Inside a turntable's reducer, a motor-driven steel worm turns this wheel, which sits on the next shaft. It runs at up to 138 rpm, either way, two shifts a day, in an oil bath.

- Worm: right-hand, three starts, normal module 4, pressure angle 20°, pitch diameter 37.6 mm, lead angle 18.6°. Its axis crosses at right angles, 80 mm from the wheel's. The ratio is 29 to 3. It turns at up to 1340 rpm.
- Shaft: 35 mm seat, in a space 44 mm long that is centred on the worm. A shoulder, 41 mm across at its face, ends the space on one side and the inner ring of a ball bearing, bore 30, on the other; the wheel is held between them. One key, 10 wide and 36 long, stands 3 mm out.
- Housing: it is slid over the fitted wheel through a 134 mm bore.

Allowing for the inverter's overload, the wheel carries 7.7 x 9.67 x 0.8 = 60 N m. Quantity: 60 a year.

Worm teeth slide more than they roll: here π x 0.0376 x 1340 / 60 / cos 18.6° = 2.8 m/s. Tin bronze CuSn12 runs well against a steel worm under oil. The wheel is small enough to make whole from bronze bar, turned and then toothed.

It has 29 teeth on a face 32 mm wide. The rim is throated to a radius of 14.8 mm, so the teeth wrap round the worm and share the load over a curved contact. The outside is 133 mm, which lets the housing's 134 mm bore pass over it.

The hub is 44 mm long, wider than the teeth, and fills the space between shoulder and bearing, so the wheel stays centred on the worm without spacers. It tapers from 60 mm at the teeth to 48 at its ends.

One keyway is enough: 60 N m on a 17.5 mm radius is 3.4 kN, and on 26 x 3 mm of key that makes 44 N/mm².

The part in FreeCAD (millimetres):

```python
"""First wheel."""

import FreeCAD as App
import Part
from FreeCAD import Vector
from math import acos, asin, atan, atan2, cos, degrees, hypot, pi, radians, sin, sqrt, tan

BACKLASH = 0.3
PRESSURE_ANGLE, DEDENDUM = 20, 1.25  # ISO 53
FIRST_A = 80
FIRST_M = 4
FIRST_STARTS = 3
FIRST_TEETH = 29
FIRST_FACE = 32
FIRST_STAGE = (FIRST_A, FIRST_M, FIRST_STARTS, FIRST_TEETH)
FIRST_WHEEL_D = 133
WHEEL_ROOT = 0.4
SMALL_HUB_BORE, SMALL_HUB_L, SMALL_HUB_END, SMALL_HUB_ROOT = 35, 44, 48, 60
SMALL_KEY = (10, 8, 36, 5)
LEAD_IN = 1
Z = Vector(0, 0, 1)
ORIGIN = Vector(0, 0, 0)


def polar(radius, angle, z=0):
    return Vector(radius * cos(radians(angle)), radius * sin(radians(angle)), z)


def both(size):
    return (-size / 2, size / 2)


def turned(profile):
    """Revolves a profile of (diameter, height) corners."""
    points = [Vector(d / 2, 0, z) for d, z in profile]
    return Part.Face(Part.makePolygon(points + points[:1])).revolve(ORIGIN, Z, 360)


def shaft_profile(start, steps, lead_in=LEAD_IN):
    """The profile of a shaft from (diameter, end) steps, chamfered at both ends."""
    profile = [(0, start), (steps[0][0] - 2 * lead_in, start), (steps[0][0], start + lead_in)]
    for (before, z), (after, _) in zip(steps, steps[1:]):
        profile += [(before, z), (after, z)]
    diameter, end = steps[-1]
    return [*profile, (diameter, end - lead_in), (diameter - 2 * lead_in, end), (0, end)]


def keyway_reach(key, diameter):
    _, height, _, depth = key
    return diameter / 2 + height - depth + 0.3


def keyed_bore(shape, key, diameter, zs):
    length = zs[1] - zs[0]
    bore = Part.makeCylinder(diameter / 2, length, Vector(0, 0, zs[0]))
    keyway = Part.makeBox(keyway_reach(key, diameter), key[0], length, Vector(0, -key[0] / 2, zs[0]))
    return shape.cut(bore).cut(keyway)


def bore_mouths(shape, diameter, zs, size=LEAD_IN):
    """Chamfers both ends of a bore."""
    radius = diameter / 2
    lower = Part.makeCone(radius + size, radius, size, Vector(0, 0, zs[0]))
    upper = Part.makeCone(radius, radius + size, size, Vector(0, 0, zs[1] - size))
    return shape.cut(lower).cut(upper)


def pitch_diameter(module, teeth, helix=0):
    return module * teeth / cos(radians(helix))


def flank_angle(helix=0):
    """The pressure angle, seen in the plane of the wheel."""
    return atan(tan(radians(PRESSURE_ANGLE)) / cos(radians(helix)))


def lead_angle(centres, module, starts, teeth):
    """The lead angle at which a worm and a wheel of a standard normal module fill their centre distance."""
    angle = 0
    for _ in range(20):
        angle = degrees(asin(starts * module / (2 * centres - pitch_diameter(module, teeth, angle))))
    return angle


def worm_lead(centres, module, starts, teeth):
    return pi * module * starts / cos(radians(lead_angle(centres, module, starts, teeth)))


def throat_radius(centres, module, starts, teeth):
    return centres - pitch_diameter(module, teeth, lead_angle(centres, module, starts, teeth)) / 2 - module


def wheel_gap(centres, module, starts, teeth, outside, z):
    """The gap on +x that a right-hand worm, with backlash and higher, rounded tips, rolls into its wheel at one height."""
    helix, lead = lead_angle(centres, module, starts, teeth), worm_lead(centres, module, starts, teeth)
    pitch, flank = pitch_diameter(module, teeth, helix) / 2, flank_angle(helix)
    tip, nose = centres - pitch + DEDENDUM * module, WHEEL_ROOT * module
    floor, crest = centres - sqrt(tip**2 - z**2), lead / starts / 4 + BACKLASH / 2 - DEDENDUM * module * tan(flank)

    def rolled(radius, turn, side):
        """The angle on the wheel that one flank of the worm reaches, at a point so far from the line of centres."""
        x, y, _ = polar(radius, turn)
        under = max(0, tip - hypot(centres - x, z))
        flare = under * tan(flank) if under > nose * (1 - sin(flank)) else sqrt(under * (2 * nose - under)) - nose * tan(pi / 4 - flank / 2)
        return turn + degrees((lead * atan2(z, centres - x) / (2 * pi) + side * (crest + flare) - y) / pitch)

    def wall(radius, side):
        return side * max(side * rolled(radius, degrees(acos(floor / radius)) * k / 60, side) for k in range(-60, 61))

    shares = [k / 12 for k in range(13)]
    radii = [floor + (outside / 2 + 1 - floor) * share**2 for share in shares]
    left, right = ([polar(r, wall(r, side), z) for r in radii] for side in (-1, 1))
    middle = polar(floor, (wall(floor, -1) + wall(floor, 1)) / 2, z)
    flanks = []
    for points in (left, right):
        curve = Part.BSplineCurve()
        curve.interpolate(Points=points, Parameters=shares)
        flanks.append(curve.toShape())
    return Part.Wire([
        Part.Arc(left[0], middle, right[0]).toShape(),
        flanks[1],
        Part.LineSegment(right[-1], left[-1]).toShape(),
        flanks[0],
    ])


def wheel_teeth(centres, module, starts, teeth, outside, face):
    """A worm wheel whose throat and flanks wrap round the worm, with a tooth on +x."""
    blank = turned(shaft_profile(-face / 2, [(outside, face / 2)]))
    # The seam of the throat lies in a gap
    throat = Part.makeTorus(centres, throat_radius(centres, module, starts, teeth)).rotated(ORIGIN, Z, 180 / teeth)
    sections = [wheel_gap(centres, module, starts, teeth, outside, (face + 1) * k / 8) for k in range(-4, 5)]
    gap = Part.makeLoft(sections, True, False, False, 8)
    gaps = [gap.rotated(ORIGIN, Z, (180 + 360 * k) / teeth) for k in range(teeth)]
    return blank.cut(throat).cut(gaps)


wheel = wheel_teeth(*FIRST_STAGE, FIRST_WHEEL_D, FIRST_FACE)
hub = turned([(0, -SMALL_HUB_L / 2), (SMALL_HUB_END, -SMALL_HUB_L / 2), (SMALL_HUB_ROOT, -FIRST_FACE / 2),
              (SMALL_HUB_ROOT, FIRST_FACE / 2), (SMALL_HUB_END, SMALL_HUB_L / 2), (0, SMALL_HUB_L / 2)])
wheel = wheel.fuse(hub)
wheel = keyed_bore(wheel, SMALL_KEY, SMALL_HUB_BORE, both(SMALL_HUB_L))
wheel = bore_mouths(wheel, SMALL_HUB_BORE, both(SMALL_HUB_L))

result = wheel
Part.show(result)
```
